- Backs a rubber block that stops a robot's arm when it overruns its range, and lets the block be changed after a crash.
- Rubber block: 60 × 36 mm at its base, corners of 6 mm radius, 25 mm high. It is bonded to this piece.
- The block has two through holes, 32 mm apart on its long centre line, 11 mm wide at the base, for screws and key.
- Seat: a flat iron lug with two M6 threads at the same spacing. Cap screws with 10 mm heads, 16 mm long.
- Load: the arm presses the block straight toward the lug. The screws only hold it in place.
- Coolant mist. 1,600 a year.

Rubber can't be clamped by a screw for long, because it creeps and the screw goes slack. So the screws should clamp steel, and the rubber should only be bonded to it.

I laser-cut the plate from S235. Its outline is the block's own, 60 × 36 mm with 6 mm corners: the rubber is backed to its edge and nothing stands out to catch.

It is 4 mm thick. In a crash the lug behind carries the push, so the plate needs only to stay flat under two screw heads. A 16 mm screw then keeps 12 mm of thread, two diameters, in the iron.

The holes are 6.6 mm, and the heads sit on steel at the bottom of the block's own holes.

The plate is tumbled to take off the cut edge, then painted everywhere except the face that takes the rubber, because the bond needs bare steel.

The model, in build123d:

```python
"""Damper plate."""

import math
from typing import NamedTuple
from build123d import *

STOCK = 3
LEAD_IN = 0.8
BACK_CHAMFER_ANGLE = 30  # to the bore's axis
PITCH = {3: 0.5, 4: 0.7, 5: 0.8, 6: 1, 8: 1.25, 10: 1.5, 12: 1.75, 14: 1.5, 16: 2, 20: 1.5, 24: 3, 36: 3}
CLEARANCE = {3: 3.4, 4: 4.5, 5: 5.5, 6: 6.6, 8: 9, 10: 11, 12: 13.5, 16: 17.5, 24: 26}
DRILL_POINT = 118


def polar(r, angle, about=(0, 0)):
    return about[0] + r * math.cos(math.radians(angle)), about[1] + r * math.sin(math.radians(angle))


def circle_of(count, d, start=0, about=(0, 0)):
    return [polar(d / 2, start + 360 * k / count, about) for k in range(count)]


def corners(w, h, about=(0, 0)):
    return [(about[0] + i * w / 2, about[1] + j * h / 2) for i, j in ((-1, -1), (1, -1), (1, 1), (-1, 1))]


def outline(points):
    """A closed outline through (x, y) or (x, y, corner radius)."""
    if sum(a[0] * b[1] - a[1] * b[0] for a, b in zip(points, [*points[1:], points[0]])) < 0:
        points = points[::-1]
    ends, edges = [], []
    for before, here, after in zip([points[-1], *points], points, [*points[1:], points[0]]):
        p = Vector(here[:2])
        a, b = (Vector(before[:2]) - p).normalized(), (Vector(after[:2]) - p).normalized()
        r, half = (here[2] if len(here) > 2 else 0), math.radians(a.get_angle(b)) / 2
        ends.append((p + a * (r / math.tan(half)), p + b * (r / math.tan(half))))
        if r:
            edges.append(Edge.make_three_point_arc(ends[-1][0], p + (a + b).normalized() * (r / math.sin(half) - r), ends[-1][1]))
    edges += [Edge.make_line(a[1], b[0]) for a, b in zip(ends, [*ends[1:], ends[0]]) if (a[1] - b[0]).length > 1e-6]
    return Face(Wire(edges))


def oblong(x0, x1, y0, y1, r=0):
    return outline([(x0, y0, r), (x1, y0, r), (x1, y1, r), (x0, y1, r)])


def disc(d, about=(0, 0)):
    return Face(Wire.make_circle(d / 2, Plane((*about, 0))))


def prism(face, place, height):
    with BuildPart() as body:
        extrude(face, amount=height, dir=(0, 0, 1))
    return place * body.part


def spun(profile, place=Pos(), arc=360):
    """A body of revolution about z through (radius, z) or (radius, z, corner radius)."""
    with BuildPart() as body:
        revolve(Plane.XZ * outline(profile), Axis.Z, arc)
    return place * body.part


class Drilled(NamedTuple):
    places: list
    d: float
    depth: float

    def tool(self):
        r = self.d / 2
        return spun([(0, 1), (r, 1), (r, -self.depth), (0, -self.depth - tip(self.d))])


class Reamed(NamedTuple):
    places: list
    d: float
    depth: float
    core = property(lambda self: round(20 * (self.d - 0.2)) / 20)  # a stock drill
    drilled = property(lambda self: self.depth + 0.5)

    def tool(self):
        return stepped_hole(self)


class Tapped(NamedTuple):
    places: list
    d: float
    depth: float
    core = property(lambda self: self.d - PITCH[self.d])
    drilled = property(lambda self: self.depth + 2 * PITCH[self.d])

    def tool(self):
        return stepped_hole(self)


class Bored(NamedTuple):
    """An H7 seat with a lead-in, opened out from a hole of diameter core."""
    places: list
    d: float
    depth: float
    core: float = 0

    def tool(self):
        r = self.d / 2
        return spun([(0, 0.5), (r + LEAD_IN + 0.5, 0.5), (r, -LEAD_IN), (r, -self.depth), (0, -self.depth)])


class Faced(NamedTuple):
    """A round or ring-shaped face, cleared to a height above it. What stands inside the ring stays."""
    places: list
    d: float
    inner: float = 0
    height: float = STOCK + 1

    def tool(self):
        return spun([(self.inner / 2, 0), (self.d / 2, 0), (self.d / 2, self.height), (self.inner / 2, self.height)])


class Milled(NamedTuple):
    """An oblong face or pocket floor, cleared to a height above it."""
    places: list
    w: float
    h: float
    height: float = STOCK + 1
    r: float = 10

    def tool(self):
        return prism(oblong(-self.w / 2, self.w / 2, -self.h / 2, self.h / 2, self.r), Pos(), self.height)


class Undercut(NamedTuple):
    """A groove or back face that a disc cutter reaches through a bore; it begins at a depth."""
    places: list
    d: float
    depth: float
    width: float
    bore: float

    def tool(self):
        return prism(disc(self.d), Pos(0, 0, -self.depth - self.width), self.width)


class BackChamfer(NamedTuple):
    """The lead-in for an O-ring that enters a bore at its far end, which lies at a depth; a dovetail cutter reaches it through the bore."""
    places: list
    d: float
    depth: float

    def tool(self):
        r, rise = self.d / 2, LEAD_IN / math.tan(math.radians(BACK_CHAMFER_ANGLE))
        return spun([(0, 2 * rise - self.depth), (r - LEAD_IN, 2 * rise - self.depth), (r + 2 * LEAD_IN, -rise - self.depth), (0, -rise - self.depth)])


def tip(d):
    return d / 2 / math.tan(math.radians(DRILL_POINT / 2))


def stepped_hole(hole):
    r, c = hole.d / 2, hole.core / 2
    return spun([(0, 1), (r, 1), (r, -hole.depth), (c, -hole.depth), (c, -hole.drilled), (0, -hole.drilled - tip(hole.core))])


def machine(features):
    """Cuts the features out of the part that is being built."""
    for kinds in ((Faced, Milled, Undercut), Bored, BackChamfer, (Drilled, Reamed, Tapped)):
        tools = [(f.places, f.tool()) for f in features if isinstance(f, kinds)]
        if tools:
            add([place * tool for places, tool in tools for place in places], mode=Mode.SUBTRACT, clean=False)


DAMPER = (60, 36, 25)
DAMPER_PLATE_T = 4
DAMPER_HOLES = circle_of(2, 32)


class Flat(NamedTuple):
    """A blank cut from sheet or plate: outline, thickness, cut openings, and the holes that are drilled afterwards."""
    face: Face
    t: float
    openings: list = []
    cuts: list = []

    def solid(self):
        with BuildPart() as piece:
            extrude(self.face, self.t)
            if self.openings:
                extrude(self.openings, self.t, mode=Mode.SUBTRACT)
            machine(self.cuts)
        return piece.part


def centred(w, h, r, about=(0, 0)):
    return outline([(*p, r) for p in corners(w, h, about)])


DAMPER_PLATE = Flat(centred(*DAMPER[:2], 6), DAMPER_PLATE_T, [disc(CLEARANCE[6], at) for at in DAMPER_HOLES])

result = DAMPER_PLATE.solid()
```
